Where a spectacle rim is split to take its lens, a small block on the upper wire end receives the closing screw. The wire is 2.1 mm deep front to back and 0.9 mm wide. Taking the wire's outer face and mid-depth as datum, the screw's axis runs 1.4 mm outside, along the wire. The screw is M1.4 x 0.3, comes from below and reaches 1.5 mm past the block's lower face. A decorative end piece, which also carries the temple, rests on the block's front in a plane 1.5 mm ahead of mid-depth. Through it a temple pushed outward by 0.7 N at the ear puts about 73 N mm on the block. Its twin on the lower wire end must line up with it exactly. Each frame has two, one a side, so 40,000 a year.

Alignment with the lower half decides the process. Both halves start as one block of nickel silver, cut from bar, broached for the wire and drilled and tapped in line. It is brazed across the split and only then sawn in two.

The upper half is 1.7 mm long, which takes all of the screw's 1.5 mm reach: more than four full threads. It is 3 mm deep, so that its front face lies in the end piece's plane. Two lips, 0.4 mm high and 0.4 thick, straddle the wire with 0.05 mm each side for filler; they locate the block and add joint area. Beyond the wire the block stands out 2.8 mm, which centres the hole and leaves 0.7 mm of metal on either side of it. The shape is the same front and back, so one part serves left and right.

CAD program (CadQuery, mm):

```python
"""Upper lock, drawn about the screw's axis, z up from the sawn lower face. The wire's outer face is at x = -1.4, its mid-depth at y = 0."""

import cadquery as cq

RIM_DEPTH = 2.1
M14 = dict(d=1.4, pitch=0.3, clear=1.5, head=2, high=0.8, slot=0.35)
LOCK_WIDTH, LOCK_DEPTH, LOCK_LIP, LOCK_CORNER = 2.8, 3, 0.4, 0.3
LOCK_UPPER = 1.7
BRAZE_GAP = 0.05
thick = LOCK_UPPER
hole = M14["d"]

notch = (
    cq.Workplane("XY")
    .center(-LOCK_WIDTH, 0)
    .rect(LOCK_WIDTH, RIM_DEPTH + 2 * BRAZE_GAP)
    .extrude(thick)
)

lock = (
    cq.Workplane("XY")
    .center(-LOCK_LIP / 2, 0)
    .rect(LOCK_WIDTH + LOCK_LIP, LOCK_DEPTH)
    .extrude(thick)
    .edges("|Z")
    .fillet(LOCK_CORNER)
    .cut(notch)
    .faces(">Z")
    .workplane(origin=(0, 0, 0))
    .hole(hole)
)

result = lock
```
